A 13.5 kg battery is dropped by hand into a drone's metal cradle, and something on each end wall must steer it before it reaches its catch. From the lower of two 3.5 mm tapping screws, which come through the 3 mm wall from outside and stand 130 mm apart, the wall ends 153 mm up and the catch sits at 165 mm; the pack has an upright groove 25.6 mm wide, open at its foot, whose floor lies 8.8 mm from the wall and whose closed end stops 202 mm up when the pack is seated. Over its lowest 30 mm the groove flares, by 4 mm at each side and at its floor. Packs are changed many times a day, often with wet and dirty hands; 2,000 a year.

The pack slides on this part at every change, so it is acetal, which runs dry against the pack's case and does not corrode. A flat strip does the job, laser-cut from 8 mm sheet. The sheet is ordered planed to 8 ± 0.2 mm, as extruded acetal is sold up to about 1 mm over its nominal thickness, and that would jam the pack.

It is 24 mm wide and 8 mm thick, which leaves 0.8 mm of play at each side of the groove and at its floor. It runs from 20 mm below the lower screw to 196 mm above it. The top stands 43 mm above the wall and 31 mm above the catch, so the pack is already on its guides when it meets the catch, and it still ends 6 mm short of the groove's closed end.

Over the last 20 mm the strip narrows to 12 mm, so a pack held a few millimetres off to either side still finds it. Toward the walls the strip keeps its full 8 mm, and there the groove's flared mouth forgives up to 4.8 mm. The screws bite into 2.8 mm pilot holes, so no head or nut stands in the groove. A slot of 104 × 12 mm between them saves about 14 g.

CAD program (CadQuery, mm):

```python
"""Battery guide. y runs up, with the lower screw at y = 660, and z runs from the wall into the groove."""

import cadquery as cq

GUIDE_W, GUIDE_T, GUIDE_Z, GUIDE_SCREWS = 24, 8, (640, 856), (660, 790)  # they take the pack before it meets its catch
GUIDE_SLOT = (104, 12)  # between its screws
PILOT = {2.9: 2.3, 3.5: 2.8, 4.2: 3.3}


def about_y(half):
    return half + [(-x, y) for x, y in half[::-1]]


def make_battery_guide():
    low, top = GUIDE_Z
    part = (
        cq.Workplane("XY")
        .polyline(about_y([(GUIDE_W / 2, low), (GUIDE_W / 2, top - 20), (GUIDE_W / 2 - 6, top)]))
        .close()
        .extrude(GUIDE_T)
        .edges("|Z")
        .fillet(2)
    )
    screws = (
        cq.Workplane("XY")
        .pushPoints([(0, z) for z in GUIDE_SCREWS])
        .circle(PILOT[3.5] / 2)
        .extrude(GUIDE_T)
    )
    slot = (
        cq.Workplane("XY")
        .center(0, sum(GUIDE_SCREWS) / 2)
        .slot2D(*GUIDE_SLOT, angle=90)
        .extrude(GUIDE_T)
    )
    return part.cut(screws).cut(slot)


result = make_battery_guide()
```
